Webbing straps hold the wearer's foot on an exoskeleton's foot plate. At each end of a strap, a small fitting ties it to the plate's edge.
- One M4 screw fixes it, in the middle of a vertical edge 10 mm high. The floor is 11 mm below the screw.
- The fitting must be able to lean to the strap's angle, about 24° from upright.
- The webbing is 38 mm wide and 1.5 thick; it passes through, folds back and closes on itself. It is pulled through at every fitting, so edges must not fray it.
- A stumble pulls 300 N on the strap, half of it at each end.
- It lies beside a shoe and gets damp and scuffed.
- The year's need is 240.

A flat plate is enough, since the strap pulls in the plane of the edge. I cut it by laser from 2 mm stainless 304, which needs no coating to survive damp and scuffs, and tumble it to take the edges off for the webbing.

The outline is a triangle. It is about 62 mm wide at the top, for the strap, and narrows to one 4.5 mm hole, so the fitting turns to the strap's lean before the screw is tightened. Its rounded foot ends about 5.6 mm below the screw, well off the floor.

The slot is 40 × 2, for webbing of 38 × 1.5. Above it remains a bar 4 mm deep. Taken as a beam with free ends, 150 N over 40 mm gives 750 / 5.3 = 141 MPa, below the steel's 205 MPa yield.

The part in build123d (millimetres):

```python
"""Strap anchor."""

from build123d import *

CLEAR = {3: 3.4, 4: 4.5, 5: 5.5, 6: 6.6, 8: 9.0}
ANCHOR_T = 2
ANCHOR_W = 68
ANCHOR_H = 31
ANCHOR_BAR = 4
FOOT_STRAP_W = 38
UP = (Align.CENTER, Align.CENTER, Align.MIN)
CENTRE = [(0, 0)]


def outline(corners):
    """A polygon; a third number rounds that corner."""
    with BuildSketch() as sketch:
        Polygon(*[c[:2] for c in corners], align=None)
        for corner in corners:
            if len(corner) > 2:
                fillet(sketch.vertices().sort_by_distance((*corner[:2], 0))[0], corner[2])
    return sketch.sketch


def slot(x0, x1, width, y=0.0):
    """Round-ended, x0 to x1 overall."""
    with BuildSketch() as sketch:
        with Locations(((x0 + x1) / 2, y)):
            SlotOverall(x1 - x0, width)
    return sketch.sketch


def slab(sketch, z0, z1, mode=Mode.ADD, on=Plane.XY):
    extrude(on.offset(z0) * sketch, z1 - z0, dir=on.z_dir, mode=mode)


def pocket(sketch, z0, z1, on=Plane.XY):
    slab(sketch, z0, z1, Mode.SUBTRACT, on)


def post(spots, d, z0, z1, mode=Mode.ADD, on=Plane.XY):
    with Locations([on.location * Pos(*spot, min(z0, z1)) for spot in spots]):
        Cylinder(d / 2, abs(z1 - z0), align=UP, mode=mode)


def bore(spots, d, z0, z1, on=Plane.XY):
    post(spots, d, z0, z1, Mode.SUBTRACT, on)


with BuildPart() as anchor:
    slab(outline([(0, -9.5, 7), (ANCHOR_W / 2, ANCHOR_H, 2.5), (-ANCHOR_W / 2, ANCHOR_H, 2.5)]), 0, ANCHOR_T)
    bore(CENTRE, CLEAR[4], 0, ANCHOR_T)
    pocket(slot(-FOOT_STRAP_W / 2 - 1, FOOT_STRAP_W / 2 + 1, ANCHOR_T, ANCHOR_H - ANCHOR_BAR - ANCHOR_T / 2), 0, ANCHOR_T)

result = anchor.part
```
